This is the driving wheel for the lift chain of a welding manipulator, 40 a year. The chain is duplex 20B-2 to ISO 606: pitch 31.75 mm, rollers 19.05 mm, rows 36.45 mm apart, link plates 26 mm deep. It must hang 86 mm in front of the shaft's axis, within 1 mm.

The shaft is 60 mm in diameter with a parallel key of 18 x 11 x 110 mm, seated 7 mm deep. A 70 mm collar and a circlip hold the wheel between them, 120 mm apart, with the chain midway. Guard plates stand 68 mm to each side of that middle.

It turns at under 2 rpm, either way. The drive can put 2,070 N m into it before it trips. Expect grease and grinding dust.

The chain's hanging line decides the tooth count. Seventeen teeth give a pitch radius of 31.75 / (2 sin 10.59°) = 86.4 mm; sixteen give 81.4 mm and eighteen 91.4 mm.

It is one piece of C45, turned to shape, with the tooth gaps milled through both rows. The teeth are 18.2 mm wide, and 4 mm comes off each side at the tip to lead the chain on. Between the rows the wheel is turned down to 138 mm, which keeps it nearly 3 mm below the link plates.

The hub fills the 120 mm between collar and circlip, so the key bears over its full length. At 2,070 N m the key's flank sees 69 kN on 4 x 92 mm, or 190 MPa, which C45 stands. A 100 mm hub leaves nearly 16 mm of steel over the keyway.

CAD program (build123d, mm):

```python
"""Sprocket."""

import math
from collections import namedtuple
from build123d import *

X = Vector(1, 0, 0)
KEY = {35: (10, 8, 80, 5), 60: (18, 11, 110, 7)}  # DIN 6885 A: width, height, length, depth in the shaft
Gearmotor = namedtuple("Gearmotor", "centres r w bore barrel case face flange body length box shaft brake")
HOIST_DRIVE = Gearmotor(135, 150, 140, 60, 100, 140, 210, 140, 174, 343, 134, 24, 60)  # IEC 90
CHAIN_PITCH = 31.75
CHAIN_ROLLER = 19.05
CHAIN_ROWS = 36.45
SPROCKET_TEETH, SPROCKET_D, TOOTH_W, SPROCKET_WAIST, SPROCKET_HUB = 17, 184, 18.2, 138, (100, 120)
SPROCKET_R = CHAIN_PITCH / 2 / math.sin(math.pi / SPROCKET_TEETH)
TOOTH_RELIEF = 4  # off each side of a tooth's tip, on a radius of one pitch
TOOTH_RELIEF_H = math.sqrt(CHAIN_PITCH ** 2 - (CHAIN_PITCH - TOOTH_RELIEF) ** 2)


def stepped(start, *steps, edge=1):
    """The outline (diameter, z) of a shaft from steps (diameter, end); edge is the chamfer at both ends, negative for a bore."""
    points = []
    for d, end in steps:
        points += [(d, start), (d, end)]
        start = end
    (d0, z0), (d1, z1) = points[0], points[-1]
    return [(d0 - 2 * edge, z0), (d0, z0 + abs(edge)), *points[1:-1], (d1, z1 - abs(edge)), (d1 - 2 * edge, z1)] if edge else points


def turned(outside, inside=None):
    """A body of revolution about z between two outlines."""
    inside = inside or [(0, outside[0][1]), (0, outside[-1][1])]
    with BuildPart() as part:
        with BuildSketch(Plane.XZ):
            Polygon(*[(d / 2, z) for d, z in outside + inside[::-1]], align=None)
        revolve(axis=Axis.Z)
    return part.part


def keyway_top(d):
    return d / 2 - KEY[d][3] + KEY[d][1] + 0.3


def sprocket_gap():
    """One flank of the tooth gap on +x, from the bottom of the roller's seat to the tip: seat bottom, seat end, flank middle, tip."""
    seat, flank_r, centre = 0.51 * CHAIN_ROLLER, 0.12 * CHAIN_ROLLER * (SPROCKET_TEETH + 2), X * SPROCKET_R
    out = X.rotate(Axis.Z, 118)
    pole = centre + out * (seat + flank_r)
    sweep = math.degrees(math.acos((pole.length ** 2 + (SPROCKET_D / 2) ** 2 - flank_r ** 2) / (pole.length * SPROCKET_D)))
    end, tip = centre + out * seat, pole.normalized().rotate(Axis.Z, -sweep) * (SPROCKET_D / 2)
    return centre - X * seat, end, pole + ((end + tip) / 2 - pole).normalized() * flank_r, tip


def sprocket_gaps():
    bottom, end, middle, tip = sprocket_gap()
    with BuildSketch() as gap:
        with BuildLine():
            flank = [ThreePointArc(end, middle, tip), Line(tip, X * SPROCKET_D)]
            mirror(flank, Plane.XZ)
            ThreePointArc(end, bottom, (end.X, -end.Y))
        make_face()
    with BuildSketch() as gaps:
        with PolarLocations(0, SPROCKET_TEETH):
            add(gap.sketch)
    return gaps.sketch


def tooth_reliefs():
    """The section that comes off both sides of each row of teeth, to lead the chain on."""
    tip, side = SPROCKET_D / 2, TOOTH_W / 2
    with BuildSketch() as relief:
        with BuildLine():
            arc = TangentArc((tip - TOOTH_RELIEF_H, side), (tip, side - TOOTH_RELIEF), tangent=X)
            Polyline(arc @ 1, (tip + 1, side), arc @ 0)
        make_face()
        mirror(about=Plane.XZ)
    with BuildSketch(Plane.XZ) as reliefs:
        with GridLocations(0, CHAIN_ROWS, 1, 2):
            add(relief.sketch)
    return reliefs.sketch


def sprocket_outline(start, end, hub):
    near, far = (CHAIN_ROWS - TOOTH_W) / 2, (CHAIN_ROWS + TOOTH_W) / 2
    return stepped(start, (hub, -far), (SPROCKET_D, -near), (SPROCKET_WAIST, near), (SPROCKET_D, far), (hub, end))


SPROCKET = (sprocket_outline(-SPROCKET_HUB[1] / 2, SPROCKET_HUB[1] / 2, SPROCKET_HUB[0]), stepped(-SPROCKET_HUB[1] / 2, (HOIST_DRIVE.bore, SPROCKET_HUB[1] / 2), edge=-1))

with BuildPart() as sprocket:
    add(turned(*SPROCKET))
    revolve(tooth_reliefs().faces(), Axis.Z, mode=Mode.SUBTRACT)
    extrude(sprocket_gaps(), amount=CHAIN_ROWS, both=True, mode=Mode.SUBTRACT)
    Box(keyway_top(HOIST_DRIVE.bore), KEY[HOIST_DRIVE.bore][0], SPROCKET_HUB[1], align=(Align.MIN, Align.CENTER, Align.CENTER), mode=Mode.SUBTRACT)

result = sprocket.part
```
